A toy robot rolls on four small wheels hidden behind a crawler track on each side. Datum for one side: the hip's flat side face, on the ground at its middle; x along the robot, y up, z outward; mm.

- Hip: a peg 3.6 across stands out 3.6 at y 10. The track is cemented on it.
- Chest: from y 14.5 up it stands out 3 beyond the hip.
- Two wheels, 9 across and 2.2 wide with 4.0 bores, turn at x ±5.7, y 4.5, next to the hip. They touch the ground; the track must not.
- Children hold the robot by its sides as a screwdriver. At 0.8 N m that puts about 33 N on each track.
- One design should serve left and right, so 100,000 are needed a year.

Mirror symmetry about x 0 lets one ABS moulding fit both sides. The outline wraps three rollers of 4.2 mm radius in a triangle, the usual look of a crawler, and its lowest edge stays 1.2 mm above the ground.

It is an open shell, 5.5 mm wide with 1.5 mm walls, injection moulded and parted on the open side. That edge steps back 2.6 mm over the wheels and 3.1 mm over the chest.

The wheels' pegs are part of it: 3.6 mm in the 4.0 mm bores, with a shoulder at 2.6 mm. The hip closes the other end, so each wheel has 0.4 mm of float and needs no fastening.

A central boss, bored 3.8 mm, takes the hip's peg. At 33 N that peg sees 33 / 10.2 = 3.2 MPa in shear. Bending is far worse: the force acts at the outer face, 5.5 mm from the hip, and the peg alone would see 33 x 5.5 / 4.58 = 40 MPa, about the yield point of ABS. So the boss's end, 6 mm across, must be cemented to the hip as well, which brings this down to 33 x 5.5 / 21.2 = 8.6 MPa. In a bore 3.6 mm deep, just the peg's length, cement under the peg could hold the boss off the hip. So the bore is 4.0 mm deep, which gives the cement 0.4 mm of room and leaves 1.0 mm of the face. A fender over the top and a face sunk 0.5 mm, with three round bosses, complete the look.

The part in FreeCAD (millimetres):

```python
"""Track. Open side on z = 0, y upward."""

import math
import FreeCAD as App
import Part
from FreeCAD import Vector

SIDES = (1, -1)  # the two wheels, one each way along x
DRAFT = 1
PLAY = 0.2  # a side, in running fits
GLUE = 0.1  # a side, in cemented seats
THROUGH = 200
UP = Vector(0, 0, 1)


def turned(*corners, base):
    """Revolves corners (radius, height) about the upright axis through a point."""
    points = [base + Vector(r, 0, h) for r, h in corners]
    return Part.Face(Part.makePolygon(points + points[:1])).revolve(base, UP, 360)


def post(base, d, length, draft=DRAFT):
    """A round post, d across at its base, that narrows along its length; it widens with a negative draft."""
    return Part.makeCone(d / 2, d / 2 - length * math.tan(math.radians(draft)), length, base)


ROBOT_HIPS = (13, 17, 2, 18)
ROBOT_CHEST = (19, 16, 14.5, 24)
ROBOT_WALL = 1.5
TRACK_Z = 10
TRACK_PEG_D = 3.6
TRACK_W, TRACK_R, ROLLERS = 5.5, 4.2, [(-8, 5.4), (8, 5.4), (0, 16.2)]
ROBOT_WHEEL_R, ROBOT_WHEEL_W, ROBOT_AXLE_Y = 4.5, 2.2, 5.7
WHEEL_SLOT, WHEEL_SLOT_TOP = ROBOT_WHEEL_W + 2 * PLAY, 4.8  # the wheels turn on the tracks' pegs, shut in by the hips
TRACK_STEP, FENDER_W, FENDER_T = (ROBOT_CHEST[0] - ROBOT_HIPS[0] + PLAY) / 2, 2.2, 1.3


def track_plan(inset, z=0):
    """The outline around the rollers, as a wire at height z."""
    r = TRACK_R - inset
    centres = [Vector(x, y, z) for x, y in ROLLERS]
    edges = []
    for i, centre in enumerate(centres):
        following = centres[(i + 1) % len(centres)]
        a = (centre - centres[i - 1]).cross(UP).normalize()
        b = (following - centre).cross(UP).normalize()
        middle = (a + b).normalize()
        edges.append(Part.Arc(centre + a * r, centre + middle * r, centre + b * r).toShape())
        edges.append(Part.LineSegment(centre + b * r, following + b * r).toShape())
    return Part.Wire(edges)


def drafted(inset, z, length, draft=DRAFT):
    """A track plan extruded so that it narrows as it leaves its plane, upward or downward."""
    narrowing = abs(length) * math.tan(math.radians(draft))
    return Part.makeLoft([track_plan(inset, z), track_plan(inset + narrowing, z + length)], True, True)


top, shoulder = ROLLERS[-1][1], ROBOT_CHEST[2] - PLAY
track = drafted(0, 0, TRACK_W)
track = track.makeFillet(0.7, [e for e in track.Edges if e.CenterOfMass.z > TRACK_W - 0.001])

fender = drafted(-FENDER_W, TRACK_STEP, FENDER_T, draft=10)
fender = fender.common(Part.makeBox(THROUGH, 10, TRACK_W, Vector(-THROUGH / 2, top + 1.5, 0)))
track = track.fuse(fender).removeSplitter()

track = track.cut(drafted(1.4, TRACK_W, -0.5))
for x, y in ROLLERS:
    track = track.fuse(post(Vector(x * 0.9, y + (TRACK_Z - y) * 0.1, TRACK_W - 0.5), 3.6, 0.6, draft=25))
track = track.cut(drafted(ROBOT_WALL, 0, TRACK_W - 1.9))

slot = Part.makePolygon([Vector(-THROUGH / 2, y, z) for y, z in (
    (-1, -1), (WHEEL_SLOT_TOP + 0.1, -1), (WHEEL_SLOT_TOP, WHEEL_SLOT), (-1, WHEEL_SLOT), (-1, -1))])
track = track.cut(Part.Face(slot).extrude(Vector(THROUGH, 0, 0)))
track = track.cut(Part.makeBox(THROUGH, THROUGH, 2 * TRACK_STEP, Vector(-THROUGH / 2, shoulder, -TRACK_STEP)))  # clears the chest

track = track.fuse(post(Vector(0, TRACK_Z, 0), TRACK_PEG_D + 2.4, TRACK_W - 1, draft=-DRAFT))
track = track.cut(Part.makeCylinder(TRACK_PEG_D / 2 + GLUE, 4, Vector(0, TRACK_Z, 0)))  # 0.4 deeper than the hip's peg is long, so that the boss seats on the hip
for side in SIDES:
    peg_r = TRACK_PEG_D / 2
    track = track.fuse(turned(
        (0, 0), (peg_r - 0.3, 0), (peg_r, 0.3), (peg_r, WHEEL_SLOT), (peg_r + 0.7, WHEEL_SLOT), (peg_r + 0.75, TRACK_W - 1), (0, TRACK_W - 1),
        base=Vector(side * ROBOT_AXLE_Y, ROBOT_WHEEL_R, 0)))

result = track.removeSplitter()
Part.show(result)
```
